A low scanner sits on a shelf at each front corner of the truck, and it has to be raised to the right height. That is this part's whole job.

From the shelf's top face: the scanner's lead leaves its side 6 above its base and must run straight into a hole in the body whose centre is 36 up. A roof closes the space at 74, and the scanner is 39 high. The scanner is 79.3 across, with four M3 threads, 5 deep, on a 59 mm circle. The 6 mm shelf has 3.4 holes on the same circle.

It weighs 0.2 kg, but its scan must stay level through knocks and vibration. Two per truck, 600 a year.

The lead sets the height: 36 less 6 is 30 mm. The scanner then ends at 69, with 5 left under the roof.

A level scan needs two parallel faces and a broad base, which a lathe gives directly from aluminium bar. The foot is 70 across, so it stays nearly 5 inside the scanner's edge and leaves 3.8 of metal outside the screw holes.

Four 3.4 holes run right through. M3 × 40 screws from under the shelf pass 6 of shelf and 30 of foot, and hold 4 in the scanner, so one set of screws clamps everything. A 25 mm bore runs through the middle. Both rims have a 1 mm chamfer, and the aluminium is left bare.

The model, in build123d:

```python
"""Scanner foot."""

import math
from collections import namedtuple
from build123d import *

DOWN = (0, 0, -1)
CLEAR = {3: 3.4, 4: 4.5, 5: 5.5, 6: 6.6, 8: 9, 10: 11, 12: 13.5, 16: 17.5}  # ISO 273 holes
SCANNER_PCD = 59
SCANNER_FOOT_D, SCANNER_FOOT_H = 70, 30


def circle(pcd, count, start=0.0, about=(0, 0)):
    turns = [math.radians(start + 360 * k / count) for k in range(count)]
    return [(about[0] + pcd / 2 * math.cos(a), about[1] + pcd / 2 * math.sin(a)) for a in turns]


Drilled = namedtuple("Drilled", "at along d depth pitch blind sink ream", defaults=(0, False, 0, False))


def holes(points, face, d, sink=0, ream=False):
    """Holes through a plate, from its face at that height."""
    return [Drilled((*p, face), DOWN, d, face, sink=sink, ream=ream) for p in points]


def drill(table):
    """Cuts drilled, tapped and countersunk holes in the part that is being built."""
    tools = []
    for h in table:
        r, core = h.d / 2, round(h.d - h.pitch, 1) / 2
        mouth = [(h.sink / 2, 0), (r, h.sink / 2 - r)] if h.sink else [(r, 0)]
        end = h.depth + 3 * h.pitch
        floor = [(core, h.depth), (core, end)] * bool(h.pitch) + [(0, end + 0.6 * core)] if h.blind else [(0, h.depth)]
        outline = [(0, -1), (mouth[0][0], -1), *mouth, (r, h.depth), *floor]
        face = Face(Wire.make_polygon([(u, 0, v) for u, v in outline]))
        tools.append(Plane(h.at, z_dir=h.along).location * Solid.revolve(face, 360, Axis.Z))
    add(tools, mode=Mode.SUBTRACT)


def section(points):
    """The half section of a turned piece, from its diameters and heights."""
    return Face(Wire.make_polygon([(d / 2, 0, z) for d, z in points]))


SCANNER_SCREWS = circle(SCANNER_PCD, 4, 45)
SPACER_BORE = 25
SCANNER_FOOT_SECTION = [(SCANNER_FOOT_D - 2, 0), (SCANNER_FOOT_D, 1), (SCANNER_FOOT_D, SCANNER_FOOT_H - 1), (SCANNER_FOOT_D - 2, SCANNER_FOOT_H), (SPACER_BORE, SCANNER_FOOT_H), (SPACER_BORE, 0)]
SCANNER_FOOT_HOLES = holes(SCANNER_SCREWS, SCANNER_FOOT_H, CLEAR[3])

with BuildPart() as foot:
    revolve(section(SCANNER_FOOT_SECTION), Axis.Z)
    drill(SCANNER_FOOT_HOLES)

result = foot.part
```
